- Joins two swing-out handle wires to a camping frying pan.
- Datum: the pan's underside, z up. The wall's outside radius is 86.9 mm, straight from z 12 to the rolled rim at z 41.5, in 0.9 mm aluminium.
- Wires: 4 mm, with upright legs 24 mm apart and 6.5 mm out from the wall. Folded, each leg is straight from z 0.4 to z 32.6, where a 5.8 mm head begins. Below, it bends on a 6 mm radius into an arm at z -5.6.
- Heads and grips are on the wires before they are fitted.
- Each arm turns 182 degrees. Swung out, it must then rise, because its grip hangs 3.8 mm below the arm's axis and the pan has to stand flat. It must stay raised, and go up with a push of about 20 N for the pair.
- An arm's weight turns it with about 16 N·mm when the pan lies on its side.
- Load: 15 N at the pan's centre, 87 mm from the wall.
- Heat and water. Nobody in the shop welds.
- 50,000 a year.

The legs have to turn and also slide, in a part made without welding. One stamping of 0.91 mm stainless 304, rolled to 650 MPa yield, forms a plate and two sleeves of 4.1 mm bore. Since the wires come with their heads on, each sleeve is open at the back until a flap is folded shut behind the leg.

The sleeves are 32 mm long but closed in front over only 21.5 mm. The wire bends rise into the open lower 10.5 mm and stop after 11.3 mm, which puts the grips 1.9 mm above the pan's underside. Lifting the pan presses them against that stop.

One leaf spring slit from each flap presses with about 16 N. At a friction of 0.3 on both sides of the wire, that holds 19 N·mm in turning and 10 N in sliding, so the pair takes about 20 N to push. A second leaf would double it. Leaves that only touched the wires would not press at all. So each 10.4 mm leaf is bent 2 degrees further toward its wire, 0.36 mm at the tip, before the flaps are folded shut. The program draws the leaves free, with their tips that far inside the wires' place; the wires push them back.

Three 3.2 mm holes take rivets, in rows 10.5 mm apart.

CAD program (CadQuery, mm):

```python
"""Pan bracket.

Drawn upside down: z runs down from the sleeves' upper ends, which sit 32.6 mm above the pan's underside.
y runs from the outside of the pan's wall toward the pan's axis.
The plate is curved to 83.2 mm, the outside radius of the pot in the same set; on the pan's 86.9 mm its edges are under 0.02 mm out.
"""

from math import asin, cos, degrees, radians, sin
import cadquery as cq

POT_T = 1.21
POT_R = 82
RIVET_HOLE = 3.2
WIRE_D = 4
PLATE_T, PLATE_H, PLATE_BEND = 0.91, 21.5, 1
RIVET_X = 5.1
RIVET_PAIR_Z, RIVET_LONE_Z = 16, 5.5
PLATE_RIVETS = [(-RIVET_X, RIVET_PAIR_Z), (RIVET_X, RIVET_PAIR_Z), (0, RIVET_LONE_Z)]
SLEEVE_X, SLEEVE_OUT, SLEEVE_L = 12, 6.5, 32  # axis from the middle and from the wall; length
SLEEVE_PLAY, SLEEVE_LIP = 0.1, 2.5  # on the wire's diameter; flat beside the sleeve
FLAP_W = 2.8  # a flap is folded shut behind the ready-headed wire
LEAF_ROOT, LEAF_SLIT = 5, 1.2  # between its ends the flap is slit into leaf springs
LEAF_L = (SLEEVE_L - LEAF_SLIT) / 2 - LEAF_ROOT
LEAF_FREE = 2  # degrees that a free leaf is bent further than it sits on the wire, so that it presses
POT_LEAVES = [(LEAF_ROOT, 1), (SLEEVE_L - LEAF_ROOT, -1)]  # root, and the way along the sleeve
PAN_LEAVES = POT_LEAVES[:1]  # one leaf, since these legs also slide
PLATE_R, SLEEVE_R = POT_R + POT_T, (WIRE_D + SLEEVE_PLAY) / 2
LEG_X = SLEEVE_X - SLEEVE_R - PLATE_T / 2
PLATE_WRAP = degrees(asin((LEG_X - PLATE_T / 2 - PLATE_BEND) / (PLATE_R + PLATE_T + PLATE_BEND)))


def polar(centre, radius, angle):
    """The point at an angle on a circle."""
    return (centre[0] + radius * cos(radians(angle)), centre[1] + radius * sin(radians(angle)))


def slot_end(leaves):
    """Where the flap is whole again, beyond its leaves."""
    return LEAF_ROOT + len(leaves) * LEAF_L + LEAF_SLIT


front = PLATE_H
leaves = PAN_LEAVES

bend_r = PLATE_BEND + PLATE_T  # outside of a bend
bow_r = SLEEVE_R + PLATE_T
pot = (0, PLATE_R)
bend = polar(pot, PLATE_R + bend_r, PLATE_WRAP - 90)
fold = (SLEEVE_X + SLEEVE_R - PLATE_BEND, SLEEVE_R - PLATE_BEND - SLEEVE_OUT)
leg_end = SLEEVE_LIP - SLEEVE_OUT

# half of the plate, with its bend and leg
plate = (
    cq.Workplane("XY")
    .moveTo(0, 0)
    .threePointArc(polar(pot, PLATE_R, PLATE_WRAP / 2 - 90), polar(pot, PLATE_R, PLATE_WRAP - 90))
    .threePointArc(polar(bend, bend_r, 45 + PLATE_WRAP / 2), polar(bend, bend_r, 0))
    .lineTo(LEG_X + PLATE_T / 2, leg_end)
    .lineTo(LEG_X - PLATE_T / 2, leg_end)
    .lineTo(*polar(bend, PLATE_BEND, 0))
    .threePointArc(polar(bend, PLATE_BEND, 45 + PLATE_WRAP / 2), polar(bend, PLATE_BEND, 90 + PLATE_WRAP))
    .threePointArc(polar(pot, PLATE_R + PLATE_T, PLATE_WRAP / 2 - 90), (0, -PLATE_T))
    .close()
    .extrude(PLATE_H)
)

# sleeve
lip = (
    cq.Workplane("XY", origin=(SLEEVE_X - bow_r, -SLEEVE_OUT, 0))
    .box(PLATE_T, SLEEVE_LIP, SLEEVE_L, centered=False)
)
side = (
    cq.Workplane("XY", origin=(SLEEVE_X + SLEEVE_R, -SLEEVE_OUT, 0))
    .box(PLATE_T, SLEEVE_R - PLATE_BEND, SLEEVE_L, centered=False)
)
bow = (
    cq.Workplane("XY", origin=(SLEEVE_X, -SLEEVE_OUT, 0))
    .moveTo(-bow_r, 0)
    .threePointArc((0, -bow_r), (bow_r, 0))
    .lineTo(SLEEVE_R, 0)
    .threePointArc((0, -SLEEVE_R), (-SLEEVE_R, 0))
    .close()
    .extrude(front)
)
bracket = plate.union(lip).union(side).union(bow)

# flap, whole at its ends
for start, end in [(0, LEAF_ROOT), (slot_end(leaves), SLEEVE_L)]:
    flap = (
        cq.Workplane("XY", origin=(fold[0], fold[1], start))
        .moveTo(bend_r, 0)
        .threePointArc(polar((0, 0), bend_r, 45), (0, bend_r))
        .lineTo(-FLAP_W, bend_r)
        .lineTo(-FLAP_W, PLATE_BEND)
        .lineTo(0, PLATE_BEND)
        .threePointArc(polar((0, 0), PLATE_BEND, 45), (PLATE_BEND, 0))
        .close()
        .extrude(end - start)
    )
    bracket = bracket.union(flap)

lean = SLEEVE_PLAY / 2 + LEAF_L * sin(radians(LEAF_FREE))  # of a free leaf's tip, onto the wire and beyond
for root, way in leaves:
    tip = root + way * LEAF_L
    leaf = (
        cq.Workplane("YZ", origin=(fold[0] - FLAP_W, 0, 0))
        .polyline([
            (fold[1] + PLATE_BEND, root),
            (fold[1] + bend_r, root),
            (fold[1] + bend_r - lean, tip),
            (fold[1] + PLATE_BEND - lean, tip),
        ])
        .close()
        .extrude(FLAP_W)
    )
    bracket = bracket.union(leaf)

bracket = bracket.mirror("YZ", union=True).clean()

# the rivets' holes, square to the vessel's wall
for x, z in PLATE_RIVETS:
    rivet = (
        cq.Workplane("XZ")
        .moveTo(0, z)
        .circle(RIVET_HOLE / 2)
        .extrude(2 * PLATE_T, both=True)
        .rotate((0, PLATE_R, 0), (0, PLATE_R, 1), degrees(asin(x / PLATE_R)))
    )
    bracket = bracket.cut(rivet)

result = bracket
```
